Upper plate of the left roller bogie in a pipe spinner. Origin midway between the two 120 mm rollers, x forward, y away from the pipe. From above it holds:
- roller bearings, 72 mm outside and 28 high, at (±75, 0), up to 44 kN each;
- a 25 mm idler pin at (0, 46);
- a 58 mm pinion bush at (0, 130).

A gear case lies on top, with M10 screws at (0, -14), (±100, 64) and (0, 203), and 16 mm dowels at (±66, 85) that take 1,240 N m from the motor. The dowels' spacing may be off by 1 mm. A 65 mm hinge sleeve passes through at (-80, 182), and a pillar of 20 x 40 meets the underside at (150, 5). The smallest pipe, 89 mm, is centred at (0, -73). Thirty a year; grease inside, mud outside.

Gears run between these seats, so their spacing matters more than the outline. The blank is plasma-cut from 30 mm S355 and welded to sleeve and pillar. Then every seat is machined in one set-up, after the heat has done its worst.

Each bearing sits 23 mm deep against a 7 mm shoulder with a 62 mm hole, and stands 5 mm proud into the gear case. The pipe presses each bearing with up to 23 kN. On one roller the gear, 46 mm above this bearing and 233 mm above the lower one, adds 16.5 × 233 / 187 = 21 kN in nearly the same direction. At 44 kN the seat presses with 44,000 / (72 × 23) = 27 MPa, which S355 bears easily. A radius of 57 round each roller axis leaves 21 mm of steel outside the seat and stays within a 120 mm roller. Between the rollers a hollow of 42 mm radius clears the smallest pipe.

The motor's torque puts 1,240 / 0.132 = 9.4 kN on each dowel. One has a round hole. The other has a slot that points at the first and gives 1 mm either way, so it stops rotation without asking for exact spacing. The case screws are tapped straight into the plate.

The pinion's hole goes right through, and its bush doesn't seal: left open, it would let grease out and mud in. A flat 90 mm cover bedded in sealant closes it from below. The underside has four M6 threads for it, 12 mm deep, on a 76 mm circle round (0, 130), which leaves 6 mm of steel between thread and bush seat. They are tapped before welding, because the bogie's lower plate then lies only 145 mm below. The cover, of 3 mm steel with four 6.6 mm holes, and its M6 x 12 screws are asked of the bogie's designer.

The model, in FreeCAD:

```python
"""Left bogie top."""

import math
import FreeCAD as App
import Part
from FreeCAD import Vector

SIDES = (-1, 1)  # the signs of a pair's places, at -x and +x
WELD_GAP = 0.4  # a hole is this much larger than the boss welded into it
BORE_LEAD = 0.5
DOWEL = 16
ROLLER_X = 75
BOGIE_T = 30
BOGIE_EAR = 44
BOGIE_HINGE = (80, 182)
PILLAR_X = -150
BEARING, BEARING_DEPTH = (35, 72, 28), 23  # sealed spherical roller bearing BS2-2207-2RS, let in from outside against a shoulder
PIPE_HOLLOW = (0, -65, -42)  # in every plate of a bogie; an 89 pipe stays 3 clear
BEARING_SHOULDER = 62
MODULE = 4
GEAR_TEETH = 22
PINION_TEETH = 20
IDLER_Y = math.sqrt((MODULE * GEAR_TEETH) ** 2 - ROLLER_X**2)
PINION_Y = IDLER_Y + MODULE * (GEAR_TEETH + PINION_TEETH) / 2
IDLER_SPIGOT = 25
CASE_SCREWS = [(0, -14), (-100, 64), (100, 64), (0, 203)]
CASE_DOWELS = [(s * 66, 85) for s in SIDES]  # they locate the case on its bogie and the lid on the case, and take the motor's torque
DOWEL_SLOT, DOWEL_SLIDE = DOWEL + 0.04, 1  # in bogie and lid the second dowel lies in a slot so wide, and may stand so far off either way along the line to the first
SLOT_ENDS = [(CASE_DOWELS[1][0] + s * DOWEL_SLIDE, CASE_DOWELS[1][1]) for s in SIDES]
SEAT_PRESS = 0.04
PINION_BUSH_D = 58
SLEEVE_D = 65


def polar(r, angle, centre=(0, 0)):
    return centre[0] + r * math.cos(math.radians(angle)), centre[1] + r * math.sin(math.radians(angle))


def heading(a, b):
    return math.degrees(math.atan2(b[1] - a[1], b[0] - a[0]))


def closed(bends):
    """The face inside a chain of (entry, crown, exit) arcs, joined by straight lines."""
    edges = []
    for (entry, crown, leave), (following, _, _) in zip(bends, bends[1:] + bends[:1]):
        edges.append(Part.Arc(Vector(*entry, 0), Vector(*crown, 0), Vector(*leave, 0)).toShape())
        edges.append(Part.LineSegment(Vector(*leave, 0), Vector(*following, 0)).toShape())
    return Part.Face(Part.Wire(edges))


def wrap(*circles):
    """A plate outline drawn taut round circles (x, y, radius), anticlockwise; a negative radius is a hollow."""
    normals = [heading(a, b) - math.degrees(math.acos((a[2] - b[2]) / math.dist(a[:2], b[:2]))) for a, b in zip(circles, circles[1:] + circles[:1])]
    bends = []
    for (x, y, r), entry, leave in zip(circles, normals[-1:] + normals[:-1], normals):
        sweep = (leave - entry) % 360 - 360 * (r < 0)
        bends.append((polar(r, entry, (x, y)), polar(r, entry + sweep / 2, (x, y)), polar(r, leave, (x, y))))
    return closed(bends)


def drill(points, d, z, depth=1000, up=False):
    """Holes along z from the face at z, downward unless up; through if no depth is given."""
    return [Part.makeCylinder(d / 2, depth, Vector(x, y, z if up else z - depth)) for x, y in points]


def bore(points, d, z, floor):
    """Machined bores from the face at z down to floor, with a lead-in at z; a floor within the plate is blind, one beyond it goes through."""
    r = d / 2
    tools = []
    for x, y in points:
        tools.append(Part.makeCylinder(r, z - BORE_LEAD - floor, Vector(x, y, floor)))
        tools.append(Part.makeCone(r, r + BORE_LEAD, BORE_LEAD, Vector(x, y, z - BORE_LEAD)))
    return tools


ROLLERS, BEARING_SEAT = [(s * ROLLER_X, 0) for s in SIDES], BEARING[1] - SEAT_PRESS
COVER_SCREWS = [polar(76 / 2, 45 + 90 * k, (0, PINION_Y)) for k in range(4)]  # M6, for the cover that closes the pinion's hole from below


def dowel_seats(thickness, s=1):
    """A reamed hole for the gear case's first dowel and a slot for its second; s = -1 in a plate that is mirrored afterwards."""
    hole = drill([(s * x, y) for x, y in CASE_DOWELS[:1]], DOWEL, thickness)
    slot = wrap(*[(s * x, y, DOWEL_SLOT / 2) for x, y in SLOT_ENDS]).extrude(Vector(0, 0, thickness))
    return hole + [slot]


nose = (0, PINION_Y + 50, 48)
outline = wrap((PILLAR_X, -15, 18), (*ROLLERS[0], 57), PIPE_HOLLOW, (*ROLLERS[1], 57), (*BOGIE_HINGE, BOGIE_EAR), nose, (PILLAR_X + 20, 60, 35))
plate = outline.extrude(Vector(0, 0, BOGIE_T))
plate = plate.cut(drill(ROLLERS, BEARING_SHOULDER, BOGIE_T))
plate = plate.cut(drill([BOGIE_HINGE], SLEEVE_D + WELD_GAP, BOGIE_T))
plate = plate.cut(bore(ROLLERS, BEARING_SEAT, BOGIE_T, BOGIE_T - BEARING_DEPTH))
plate = plate.cut(drill([(0, IDLER_Y)], IDLER_SPIGOT, BOGIE_T))
plate = plate.cut(bore([(0, PINION_Y)], PINION_BUSH_D, BOGIE_T, -1))
plate = plate.cut(drill(CASE_SCREWS, 10, BOGIE_T))
plate = plate.cut(dowel_seats(BOGIE_T, -1))
plate = plate.cut(drill(COVER_SCREWS, 6, 0, 12, up=True))  # threads, tapped before welding
plate = plate.cut(drill(COVER_SCREWS, 5, 0, 15, up=True))  # their core holes

result = plate.mirror(Vector(0, 0, 0), Vector(1, 0, 0))
Part.show(result)
```
